Between a robot vacuum's battery and its hatch there is a gap of 1.4 mm, and the pack must not rattle in it. The pack weighs 200 g and rests on this part; jolts can raise its load to 10 N. Its underside is flat over 55.7 x 69 mm and rounds away beyond the shorter width. The hatch's inner face offers 72.3 x 66.8 mm inside a low rim. The part should stay on the hatch when a customer opens it to change the battery. We need 100,000 a year, for dry use at room temperature and somewhat above while charging.

A gap that varies with two mouldings and a wrapped battery calls for something soft. I use self-adhesive foam 2 mm thick. In the 1.4 mm gap it is squeezed by 0.6 mm, or 30%, which leaves it some travel to take up tolerances in either direction.

The pad is 50 x 40 mm, so it stays on the flat of the pack and well inside the hatch's rim. At 10 N it carries 10 / 2,000 = 0.005 MPa; the foam's grade has to be chosen to hold that without going flat, and tested warm.

A steel-rule die cuts it from sheet. The 3 mm corner radii suit a bent rule and are less likely to peel than sharp corners.

The model, in CadQuery:

```python
"""Battery pad."""

import cadquery as cq

result = cq.Workplane("XY").rect(50, 40).extrude(2).edges("|Z").fillet(3)
```
